Four of these hang a drone's payload rail under its hull. Heights are from the lower end of the rubber damper that sits on each post.

- Damper: 5 mm bore, from 0 to 8. It must be held at a fixed length, however tight the screw.
- Hull skin: outer face at 27.2, thickened to 5 mm round a hole that tapers from 6.5 mm at that face to 6.4 mm inside. The hull may not carry the clamping force, but must not sag either.
- Frame: a 5.5 mm hexagon standoff with an M3 thread ends at 32.7, above the hole.
- One stainless M3 x 40 screw comes up from below, through a washer at 0, into that thread.
- Load: 3 kg on four posts, 5 g in a landing; the worst-placed post takes 45 N.
- Light rain. 2,000 a year.

One screw has to clamp washer, post and frame solid while the damper and the hull stay out of the force. A stepped tube does that, and a lathe makes it from 6061-T6 bar.

The lower stem is 5 mm across and exactly 8 long. The washer stops on its end, so the damper keeps its height at any screw torque. Above it the body is 9 mm, and its lower shoulder is the damper's upper seat. The body ends at 27.2, under the hull's skin, and supports it there. A 6 mm spigot goes on through the hole and bears on the standoff at 32.7. It is 5.5 mm long, so the 5 mm of hull keeps 0.5 mm of play.

The bore is 3.2 mm right through. It is drilled half from each end, because a small drill wanders over 33 mm. At 45 N the stress is trivial; the screw's own pull is the greater load. A stainless M3 of class 70 yields at 450 MPa x 5.03 mm² = 2.26 kN. That puts 195 MPa on the stem's 11.6 mm², and 6061-T6 yields at 276 MPa. Only the stem's chamfered end, 7.2 mm², would yield under such a pull, and it sinks by less than 0.1 mm before it carries the force. So the sizes can come from the seats.

The model, in CadQuery:

```python
"""Mount post."""

import cadquery as cq

EDGE = 0.3  # chamfer on turned edges
SEAM_Z = 350
BELLY = -75
LOWER_PLATE_Z = 320.5
RAIL_Z = 250.8
RAIL_T = 2
MOUNT_STANDOFF_L = 40
DAMPER_FLANGE = 3
POST_D = 9
POST_STEM = 5
POST_BORE = 3.2
SPIGOT_D = 6  # passes the hull and bears on the standoff
POST_TOP, POST_SHOULDER = SEAM_Z + BELLY, RAIL_Z + RAIL_T + DAMPER_FLANGE
DAMPER_H = RAIL_T + 2 * DAMPER_FLANGE
POST_L = POST_TOP - POST_SHOULDER + DAMPER_H
SPIGOT_END = POST_L + LOWER_PLATE_Z - MOUNT_STANDOFF_L - POST_TOP

bore, stem, body, spigot = POST_BORE / 2, POST_STEM / 2, POST_D / 2, SPIGOT_D / 2

post = (
    cq.Workplane("XZ")
    .polyline([
        (bore, 0),
        (stem - EDGE, 0),
        (stem, EDGE),
        (stem, DAMPER_H),
        (body, DAMPER_H),
        (body, POST_L),
        (spigot, POST_L),
        (spigot, SPIGOT_END - EDGE),
        (spigot - EDGE, SPIGOT_END),
        (bore, SPIGOT_END),
    ])
    .close()
    .revolve(360, (0, 0), (0, 1))
)

result = post
```
